Each damper of a small stepper stands on a pair of these, fixed to the front floor tube; with two dampers that makes 240,000 a year. The tube is 38 mm across, with its axis 22 mm above the floor. The damper's lower pin is an M8 bolt, 49 mm behind that axis and 4 mm below it. The damper's eye sits between the pair on a sleeve 23.5 mm long. It pushes forward and down with up to 1.5 kN, or 2.25 kN in overload, at 12 to 43 degrees from level as it swings. The tube's wall is only 2 mm, so the thrust mustn't be concentrated on it.

Each lug takes half the thrust, 750 N, which on an 8 mm bolt and 3 mm of steel is a bearing pressure of 31 MPa. Thickness is therefore no problem; the thin tube is. So the lug's foot wraps the tube from about 39 degrees above level to 67 below, some 35 mm of arc to weld along. The lower horn ends 3 mm clear of the floor.

It is a flat blank of 3 mm S235, stamped and tumbled. The pin end is an 11 mm radius round an 8.6 mm hole, which leaves 6.7 mm of metal to the edge, over two thicknesses, so the hole pierces cleanly. The lower edge runs straight from horn to pin end and the upper one has a 15 mm radius, which avoids a sharp inside corner. As the lug is symmetrical through its thickness, one blank serves all four places.

The part in OpenSCAD (millimetres):

```openscad
// Lower lug. Origin on the axis of the front tube; it reaches well round that, to spread the damper's thrust.

$fn = 96;

TUBE_D = 38;
CAP_D = 44;
TUBE_Z = CAP_D / 2;
STRIP_T = 3;
FOOT_PIVOT = [49, 18];
LUG_R = 11;
LUG_HOLE = 8.6;
LUG_HORNS = [[15.5, 12.5], [8, -19]];
LUG_FILLET = 15;

// Where a line from the point touches a circle.
function tangent(point, centre, radius, side) =
    let (
        d = point - centre,
        angle = atan2(d.y, d.x) + side * acos(radius / norm(d))
    )
    centre + radius * [cos(angle), sin(angle)];

pin = [FOOT_PIVOT.x, FOOT_PIVOT.y - TUBE_Z];
upper = LUG_HORNS[0];
lower = LUG_HORNS[1];
top = pin.y + LUG_R;

module lug_profile() {
    difference() {
        union() {
            // Rounds the inner corner below the upper horn
            offset(r = -LUG_FILLET)
                offset(delta = LUG_FILLET)
                    polygon([
                        [0, 0],
                        lower,
                        tangent(lower, pin, LUG_R, 1),
                        [pin.x, top],
                        [pin.x / 2, top],
                        upper
                    ]);
            translate(pin) circle(r = LUG_R);
        }
        circle(d = TUBE_D);
        translate(pin) circle(d = LUG_HOLE);
    }
}

module lug() {
    linear_extrude(height = STRIP_T, center = true)
        lug_profile();
}

lug();
```
